This is the barrel of an electric strut, 24 a year. Heights are from its foot, angles from the guide key.

A bronze piston, 59.92 mm in diameter and 38 mm long, slides in it over 430 mm, with a 5 mm buffer at each end of the stroke. A guide bush, 59.96 mm in diameter, fills the last 25 mm of the barrel. At its mid-length it has M5 threads at 45°, 135°, 225° and 315°, and a grease hole at 180°. The piston takes grease from an M6 nipple at 21 mm, 180°.

A flange, bored to suit, is welded round the foot; its collar must stay within 77 mm, between screw heads. A bellows slides over the outside and covers the upper end. With the strut drawn in, a sleeve of 73 mm bore, which carries the bellows' top, passes over the barrel's last 144 mm. Air above the piston must escape into the bellows. At the outer stop the bush is pushed with 8.1 kN.

The length adds up from what runs inside: 5 + 38 + 5 + 430 + 25 = 503 mm. The bore is 60 mm, which gives the piston 0.08 mm of play.

I choose drawn S355 tube with a 5 mm wall, 70 mm outside. That leaves room for a 3 mm collar within 77 mm. At the outer stop, 8.1 kN over 1,021 mm² is only 8 MPa; the wall is there for the countersinks and the nipple's thread.

The bush's four screws sit in countersinks at 490.5 mm, so nothing stands out under the bellows or into the sleeve's 1.5 mm gap. A 3 mm grease hole lies at the same height, at 180°. A 4 mm vent at 474 mm opens just below the bush, which starts at 478 mm.

The tube is ordered drawn for honing to 60 mm, with its bore under size, since honing can only open it. It is sawn first. Welding the flange would distort a finished bore, so drilling and honing come after it.

The model, in build123d:

```python
"""Outer tube."""

from build123d import *

CLEAR = {4: 4.3, 5: 5.5, 6: 6.6, 8: 9, 10: 11, 12: 13.5, 16: 17.5, 20: 22}
SUNK_HEAD = 2.24  # ISO 10642 head, in diameters
NIPPLE_D = 6
GREASE_WAY = 3
REACH = 43
STROKE = 430
COVER_T = 12
CASE_Z = REACH + COVER_T
HUB_H = 63
FOOT_Z = CASE_Z + HUB_H
FOOT_T = 6
TUBE_D, TUBE_BORE = 70, 60
TUBE_Z = FOOT_Z + FOOT_T
BUFFER_T = 5
BALL_NUT = (40, 40)
NUT_FLATS = (36, 6)
PISTON_LIP = 4
PISTON_Z = TUBE_Z + BUFFER_T
NUT_Z = PISTON_Z - NUT_FLATS[1]
GREASE_Z = PISTON_Z + 16
ROD_Z = NUT_Z + BALL_NUT[1] + PISTON_LIP
GUIDE_Z = ROD_Z + BUFFER_T + STROKE
GUIDE_L = 25
GUIDE_SCREWS, GUIDE_SCREW_SUNK = (45, 135, 225, 315), 0.6
GUIDE_COUNTERSINK = 5 * SUNK_HEAD + 2 * GUIDE_SCREW_SUNK
GREASE_ANGLE = 180
TUBE_L = GUIDE_Z + GUIDE_L - TUBE_Z
VENT_D, VENT_Z = 4, GUIDE_Z - 4  # the tube breathes into the bellows
LOW = (Align.CENTER, Align.CENTER, Align.MIN)
HIGH = (Align.CENTER, Align.CENTER, Align.MAX)


def radial(radius, angle, z):
    """A place on a round face, looking outward."""
    return Rot(0, 0, angle) * Pos(radius, 0, z) * Rot(0, 90, 0)


def sink(places, d, depth):
    with Locations(*places):
        Cylinder(d / 2, depth, align=HIGH, mode=Mode.SUBTRACT)


def countersink(places, d, across):
    with Locations(*[place * Pos(0, 0, 1) for place in places]):
        Cone(d / 2 - 1, across / 2 + 1, (across - d) / 2 + 2, align=HIGH, mode=Mode.SUBTRACT)


with BuildPart() as tube:
    Cylinder(TUBE_D / 2, TUBE_L, align=LOW)
    Hole(TUBE_BORE / 2)
    seats = [radial(TUBE_D / 2, a, TUBE_L - GUIDE_L / 2) for a in GUIDE_SCREWS]
    sink(seats, CLEAR[5], (TUBE_D - TUBE_BORE) / 2 + 1)
    countersink(seats, CLEAR[5], GUIDE_COUNTERSINK)
    sink([radial(TUBE_D / 2, 0, VENT_Z - TUBE_Z)], VENT_D, TUBE_D / 2)
    sink([radial(TUBE_D / 2, GREASE_ANGLE, TUBE_L - GUIDE_L / 2)], GREASE_WAY, TUBE_D / 2)
    sink([radial(TUBE_D / 2, GREASE_ANGLE, GREASE_Z - TUBE_Z)], NIPPLE_D, TUBE_D / 2)

result = tube.part
```
